Bags of up to 50 kg lie on a conveyor with 50 mm rollers at 75 mm pitch. Two jaws swing their fingers up between the rollers from both sides and carry the bag away. This part is one jaw's set of fingers.

Datum is the jaw shaft's axis, with x away from the bag and y up:
- two 19.05 mm square bars run along the shaft, their bag-side faces at x = 48.5, centred at y = -100 and -182. Each has M6 threads at ±85 and ±255 mm from the middle;
- the shaft stands 172 mm from the gripper's middle, and the jaw opens by 45°;
- the bag is up to 380 mm wide and 140 mm thick, and its paper must not tear;
- above each jaw an 80 mm pad presses the bag onto the tines with up to 483 N, centred 82 mm from the gripper's middle and, along the shaft, 170 mm from the jaw's middle.

Abrasive dust; knocks against rollers happen. 400 a year.

The rollers leave 25 mm between them, so the tines are 16 mm wide at 75 mm pitch, with 4.5 mm on each side. Eight of them make a bank 541 mm long.

One plate of S355, 9.53 mm thick, gives both the upright back and the tines. The comb is cut flat by laser and bent once, through 81° at 16 mm inside radius, so there are no welds to crack. A 50 kg bag puts 31 N on each of sixteen tines. At 85 mm from the back that is 2.6 N m, or 11 MPa in a tine, whose round edges leave it a section modulus of 233 mm³. The pad stands 170 mm off the jaw's middle, so mainly the three tines at that end carry it, with 161 N each, 129 mm from the back: 20.8 N m more, and 100 MPa in all. If these three took their jaw's half of the bag too it would be 119 MPa, a third of the steel's 355, which leaves plenty for knocks. Even one tine alone under the whole pad would see 279 MPa, and not stay bent.

The tines' straight part is 135 mm long. The gaps end at y = -196 with 10 mm corners, below the lower bar's screws. The tips are rounded by 7 mm to spare the paper, and eight countersunk M6 lie flush on the bag's side. Tips that are round only in plan wouldn't do: the laser leaves the edges on the tines' bag side square, and these can cut the paper. So they are rounded by 2 mm, along the tines and round tips and gap ends, with a radius cutter while the comb is still flat. Paint keeps off rust.

The part in CadQuery (millimetres):

```python
"""Finger bank. Bent plate in the jaw's own axes: X outward, Y up, Z along the jaw's shaft."""

import math
import cadquery as cq

JAW_BARS, JAW_BAR = ((58, -100), (58, -182)), 19.05  # from the jaw's shaft, outward and up
COMB_T, COMB_TOP, COMB_LEG, COMB_R, COMB_ANGLE, COMB_TOE = 9.53, -84, 134, 16, 81, 135
TINES, TINE_WIDE, TINE_PITCH = 8, 16, 75  # they swing between a conveyor's rollers of 50 at that pitch
COMB_LONG, COMB_SCREWS = (TINES - 1) * TINE_PITCH + TINE_WIDE, (-255, -85, 85, 255)
CLEARANCE = {3: 3.4, 4: 4.5, 5: 5.5, 6: 6.6, 8: 9, 10: 11, 12: 13.5, 16: 17.5}


def polar(length, angle, start=(0, 0)):
    return start[0] + length * math.cos(math.radians(angle)), start[1] + length * math.sin(math.radians(angle))


COMB_BACK = JAW_BARS[0][0] - JAW_BAR / 2
COMB_HEADS = [(z, height) for _, height in JAW_BARS for z in COMB_SCREWS]
TINE_GAP = TINE_PITCH - TINE_WIDE
TINE_ROOT, ROOT_FILLET, TIP_FILLET, EDGE_FILLET = -196, 10, 7, 2  # the gaps end below the lower bar; round tips and edges don't tear the bag

heel = (COMB_BACK - COMB_T - COMB_R, COMB_TOP - COMB_LEG)
inner_toe, outer_toe = [polar(r, -COMB_ANGLE, heel) for r in (COMB_R, COMB_R + COMB_T)]

gaps = (
    cq.Workplane("YZ", origin=(-200, TINE_ROOT - 150, 0))
    .rarray(1, TINE_PITCH, 1, TINES - 1)
    .rect(300, TINE_GAP)
    .extrude(400)
    .edges("|X")
    .fillet(ROOT_FILLET)
)

bank = (
    cq.Workplane("XY")
    .moveTo(COMB_BACK, COMB_TOP)
    .lineTo(COMB_BACK - COMB_T, COMB_TOP)
    .lineTo(*polar(COMB_R, 0, heel))
    .threePointArc(polar(COMB_R, -COMB_ANGLE / 2, heel), inner_toe)
    .lineTo(*polar(COMB_TOE, -90 - COMB_ANGLE, inner_toe))
    .lineTo(*polar(COMB_TOE, -90 - COMB_ANGLE, outer_toe))
    .lineTo(*outer_toe)
    .threePointArc(polar(COMB_R + COMB_T, -COMB_ANGLE / 2, heel), polar(COMB_R + COMB_T, 0, heel))
    .close()
    .extrude(COMB_LONG / 2, both=True)
    .cut(gaps)
)
bank = bank.faces("<X").edges("not |Z").fillet(TIP_FILLET)
bank = bank.faces("|X").faces("<X").edges("|Y").fillet(EDGE_FILLET)  # from the back's bag side it runs on round every tine and gap

# screws, with their heads on the bag side
bag_side = cq.Plane(origin=(COMB_BACK - COMB_T, 0, 0), xDir=(0, 0, 1), normal=(-1, 0, 0))
bank = bank.copyWorkplane(cq.Workplane(bag_side)).pushPoints(COMB_HEADS).cskHole(CLEARANCE[6], 13.6, 90)

result = bank
```
